This panel closes the back of a bench instrument and must come off for service without opening a gas joint. Datum: x from the cabinet's left outside, z from the bench.

It stands between side walls whose inner faces are at x 1.5 and 274.5; M4 screws come through them 12 mm ahead of the panel's outside, at z 59, 178 and 297. The base takes M4 screws at x 98, z 86 and x 191, z 32.5. The top cover's lip has M3 screws at x 28, 138 and 248, z 349.

Three gas fittings on the base stick out within x 9 to 86, up to z 89. A hot pump tube with a 40 mm flange passes at x 204, z 130, give or take 3.5 mm; its closing plates use M4 at 70 × 34. The mains inlet (27 × 47, M3 40 apart) sits at x 240, z 68. Its earth wire ends on an M4 stud in the panel at x 254, z 112, and a second wire runs from there to the base. A jack crosses the left wall at z 235, in line with the M4 screws. About 15 m³/h of warm air must leave. We make 40 a year.

Service access decides the lower left corner. A notch open at the bottom, from x 8.5 to 88 and up to z 90, lets the panel lift away over the gas fittings while they stay on the base.

The panel is 1.5 mm DC01, laser cut, bent and powder coated. The 4 mm hole at x 254, z 112 takes the pressed earth stud; the powder is masked off round it on the inside, so that the earth wire's ring bears on bare steel. Both sides fold forward into 22 mm flanges, which stiffen it and hold M4 clinch nuts for the side screws. The left flange is interrupted for 22 mm around z 235 to clear the jack.

The gap between the bare walls is 273 mm. Four coats of powder, about 0.08 mm each, would make a panel of that width 0.3 mm too tight, so each flange stands 0.5 mm in from its wall. The panel measures 272 mm over its flanges, and once all is coated 0.7 mm of play is left to slide it in and out.

The pump opening is 48 mm, so the 40 mm flange still passes when it stands 3.5 mm off centre. The clamp of the pump's hose doesn't pass, though, and a closed opening would keep the panel on the hose in any case. So as drawn the panel misses the need to come off without opening a gas joint: that one joint must be opened first, with the pump stopped and the line purged and vented. To meet the need, the lower right corner, from x 150 and up to z 168, must become a plate of its own. It stays on the base and the right wall with pump opening, mains inlet and earth stud, and takes one more M4 screw into the base at x 160, z 32.5. The rest then comes off clear of hose and clamp, and needs an earth wire of its own. Clinch holes round it take the closing plates.

Warm air collects high up, so the vents sit around z 290: thirty slots of 66 × 4 mm. Together they open 78 cm², and 15 m³/h leaves at about 0.5 m/s. The narrow slots also keep fingers out.

The model, in CadQuery:

```python
"""Rear panel. Carries the mains inlet and lets the cooling air out; it comes off over the gas fittings."""

import cadquery as cq

WIDE = {3: 3.8, 4: 5}  # clearance holes that meet their nut across a bend
CLINCH_HOLE = {3: 4.2, 4: 5.4, 6: 8.7}
SHEET, BEND = 1.5, 1.5
FOLD = SHEET + BEND
WIDTH = 276
DEPTH = 366
UNDERSIDE = 17
TOP = 361
REAR = DEPTH - SHEET  # outside of the rear panel
REAR_FLANGE = 22
WALL_GAP = 0.5  # between each flange and its bare wall, for the powder on both
REAR_TOP = 356
LIP_SCREWS = [(WIDTH / 2 + step, TOP - 12) for step in (-110, 0, 110)]
SILL_Z = 32.5
REAR_SCREWS = [(98, 86), (191, SILL_Z)]
POST_Y, POST_Z = 352.5, (59, 178, 297)
SLOT_PITCH = 15.8
REAR_VENTS = (WIDTH / 2, 290)
FAN_JACK = (POST_Y, 235)
JACK_NOTCH = 22
GAS_NOTCH = (8.5, 88, 90)
KF25 = (40, 26.2, 25, 22)
KF_WEB = 3.9
PUMP_X = 204
OUTLET_Z = 208
VALVE_Z = OUTLET_Z - KF_WEB
PUMP_DOWN = 74
PUMP_Z = VALVE_Z - PUMP_DOWN
COLLAR_SCREWS = (70, 34)
COLLAR_FLOAT = 3.5
PANEL_STUD = (254, 112)
MAINS_AT = (240, 68)
MAINS_BODY = (27, 47)
MAINS_HOLES = 40


def corners(wide, high, centre=(0, 0)):
    return [(centre[0] + u * wide / 2, centre[1] + v * high / 2) for u in (-1, 1) for v in (-1, 1)]


POSTS = [(POST_Y, z) for z in POST_Z]
COLLAR_FIXINGS = corners(*COLLAR_SCREWS, (PUMP_X, PUMP_Z))
MAINS_SCREWS = [(MAINS_AT[0] + side * MAINS_HOLES / 2, MAINS_AT[1]) for side in (-1, 1)]

left_face, right_face = SHEET + WALL_GAP, WIDTH - SHEET - WALL_GAP  # outsides of the flanges
left, right = left_face + FOLD, right_face - FOLD
flange_edge = REAR - REAR_FLANGE

# the sheet with both side flanges, seen from above
panel = (
    cq.Workplane("XY", origin=(0, 0, UNDERSIDE))
    .moveTo(left_face, flange_edge)
    .lineTo(left_face, REAR - FOLD)
    .tangentArcPoint((FOLD, FOLD))
    .lineTo(right, REAR)
    .tangentArcPoint((FOLD, -FOLD))
    .lineTo(right_face, flange_edge)
    .lineTo(right_face - SHEET, flange_edge)
    .lineTo(right_face - SHEET, REAR - FOLD)
    .tangentArcPoint((-BEND, BEND))
    .lineTo(left, REAR - SHEET)
    .tangentArcPoint((-BEND, -BEND))
    .lineTo(left_face + SHEET, flange_edge)
    .close()
    .extrude(REAR_TOP - UNDERSIDE)
)

# the left flange is interrupted at the fan jack
jack_gap = cq.Workplane("XY", origin=(0, flange_edge - 1, FAN_JACK[1] - JACK_NOTCH / 2)).box(
    left, REAR_FLANGE + 2, JACK_NOTCH, centered=False
)
panel = panel.cut(jack_gap).edges("|X").edges("<Y").fillet(2)

panel = panel.cut(cq.Workplane("YZ").pushPoints(POSTS).circle(CLINCH_HOLE[4] / 2).extrude(WIDTH))

# holes through the rear face
rear = cq.Workplane("XZ", origin=(0, REAR, 0))
for places, d in (
    (LIP_SCREWS + MAINS_SCREWS, CLINCH_HOLE[3]),
    (COLLAR_FIXINGS, CLINCH_HOLE[4]),
    (REAR_SCREWS, WIDE[4]),
    ([PANEL_STUD], 4),
    ([(PUMP_X, PUMP_Z)], KF25[0] + 2 * COLLAR_FLOAT + 1),
):
    panel = panel.cut(rear.pushPoints(places).circle(d / 2).extrude(SHEET))

start, stop, top = GAS_NOTCH
gas_notch = (
    rear.moveTo(start, 0)
    .rect(stop - start, top, centered=False)
    .extrude(SHEET)
    .edges("|Y")
    .edges(">Z")
    .fillet(4)
)
mains = (
    rear.moveTo(*MAINS_AT)
    .rect(MAINS_BODY[0] + 0.6, MAINS_BODY[1] + 0.6)
    .extrude(SHEET)
    .edges("|Y")
    .fillet(1)
)
vents = (
    cq.Workplane("XZ", origin=(REAR_VENTS[0], REAR, REAR_VENTS[1]))
    .rarray(76, SLOT_PITCH / 2, 3, 10)
    .slot2D(66, 4)
    .extrude(SHEET)
)

result = panel.cut(gas_notch).cut(mains).cut(vents)
```
